- The gripping face of a robot's sprue gripper jaw. It must hold plastic sprues of 3 to 9 mm, at up to 100 °C, without slipping.
- It lies on a flat seat on a metal jaw 8 mm thick, with up to 26.5 mm of length free. Its rear end swings between cheeks 8.15 mm apart.
- The seat has three holes on its centre line, the first 2.75 mm from the jaw's tip, 10 mm apart and 2.8 mm across, through a 2.5 mm wall. Their mouths are dished to 3.8 mm. Behind the wall each opens into a 4.2 mm counterbore.
- With the seats parallel, the two jaws' seats are 5.9 mm apart. The jaws' tips are 35.7 mm from their pivots. The pads' tips must be able to meet within 2° of further closing.
- Grip: about 50 N at mid-length, up to 100 N near the rear end.
- A fitter must be able to change it in the plant with hand tools.
- Quantity: 12,000 a year.

Heat and grip together point to silicone, and the three holes allow a fixing without glue. The pad is transfer moulded with its studs in one piece.

Each stud has a 2.8 mm neck and a 3.6 mm head. To pass the hole the head must stretch to (3.6 / 2.8)² = 1.65 times its length, which silicone does easily. The neck is 2.2 mm long for a 2.5 mm wall, so it stays taut and holds the pad down. A 30° slope under the head lets it strip from the mould.

A fitter pulls each stud through its hole with pliers, by a lead on the head, and then cuts the lead off. Without leads the pad could not be pulled on: a stud is only 4.6 mm long, and the jaw is about 9 mm deep at the rear hole. So each head is moulded with a lead 1.8 mm thick and 15 mm long. Before the head enters the rear hole, at least 15 - 9 = 6 mm of lead stands out of the jaw for the pliers. The program draws the pad as moulded, with its leads.

The strip is 25.5 x 7.4 mm, narrower than the jaw so that it clears the cheeks. At 2.2 mm thick, two pads leave 5.9 - 4.4 = 1.5 mm when parallel, and about 1.2° more from each jaw brings the tips together.

Cross ribs 0.3 mm high at 1.5 mm pitch bite on the sprue, inside a plain 0.6 mm border.

The part in CadQuery (millimetres):

```python
"""Pad. As moulded, with its leads. Its back lies on z = 0, the studs point up and the ribs down."""

from math import radians, sqrt, tan
import cadquery as cq

EDGE = 0.3  # edge break
JAW_T = 8
STUD_HOLE_D = 2.8
PAD_L = 25.5
PAD_W = JAW_T - 2 * EDGE  # its rear end swings in between the cheeks
PAD_T = 2.2
PAD_R = 0.5
PAD_RIM = 0.6  # plain border beside the ribs
RIB_PITCH = 1.5
RIB_H = 0.3
RIB_CREST = 0.5
RIB_GAP = 0.4
STUDS = 3
STUD_PITCH = 10
STUD_NECK = 2.5  # the wall that a stud passes
STUD_STRETCH = 0.3  # its neck is moulded so much shorter, to pull the pad tight
STUD_HEAD_D = 3.6
STUD_SHOULDER = 30  # slope under the head, so that it strips from the mould
STUD_R = 0.4
STUD_L = 4.6
PULL_D = 1.8  # a lead on each head, by which it is pulled through the jaw; cut off after fitting
PULL_L = 15  # reaches out through the jaw at its deepest hole, with an end for the pliers

neck_r, head_r = STUD_HOLE_D / 2, STUD_HEAD_D / 2
neck = (neck_r, STUD_NECK - STUD_STRETCH)
barb = (head_r, neck[1] + (head_r - neck_r) * tan(radians(STUD_SHOULDER)))
dome = (head_r, STUD_L - sqrt(head_r**2 - PULL_D**2 / 4))

pad = (
    cq.Workplane("XY", origin=(0, 0, -PAD_T))
    .box(PAD_W, PAD_L, PAD_T, centered=(True, True, False))
    .edges("|X and <Z")
    .fillet(PAD_R)
)

mouth = (RIB_PITCH - RIB_CREST) / 2
groove = (
    cq.Workplane("YZ", origin=(0, 0, -PAD_T))
    .polyline([(-mouth, 0), (mouth, 0), (RIB_GAP / 2, RIB_H), (-RIB_GAP / 2, RIB_H)])
    .close()
    .extrude(PAD_W / 2 - PAD_RIM, both=True)
)
grooves = (
    cq.Workplane("XY")
    .rarray(1, RIB_PITCH, 1, round(PAD_L / RIB_PITCH) - 1)
    .eachpoint(lambda loc: groove.val().moved(loc))
)
pad = pad.cut(grooves)

# the roundings of neck and barb meet halfway up the shoulder
bend = STUD_R * tan(radians(90 - STUD_SHOULDER) / 2)
shoulder = ((neck[0] + barb[0]) / 2, (neck[1] + barb[1]) / 2)
stud = (
    cq.Workplane("XZ")
    .lineTo(neck_r + STUD_R, 0)
    .threePointArc(
        (neck_r + STUD_R * (1 - sqrt(0.5)), STUD_R * (1 - sqrt(0.5))),
        (neck_r, STUD_R),
    )
    .lineTo(neck_r, neck[1] - bend)
    .tangentArcPoint(shoulder, relative=False)
    .tangentArcPoint((head_r, barb[1] + bend), relative=False)
    .lineTo(*dome)
    .tangentArcPoint((PULL_D / 2, STUD_L), relative=False)
    .lineTo(PULL_D / 2, STUD_L + PULL_L)
    .lineTo(0, STUD_L + PULL_L)
    .close()
    .revolve(360, (0, 0), (0, 1))
)
studs = (
    cq.Workplane("XY")
    .rarray(1, STUD_PITCH, 1, STUDS)
    .eachpoint(lambda loc: stud.val().moved(loc))
)

result = pad.union(studs)
```
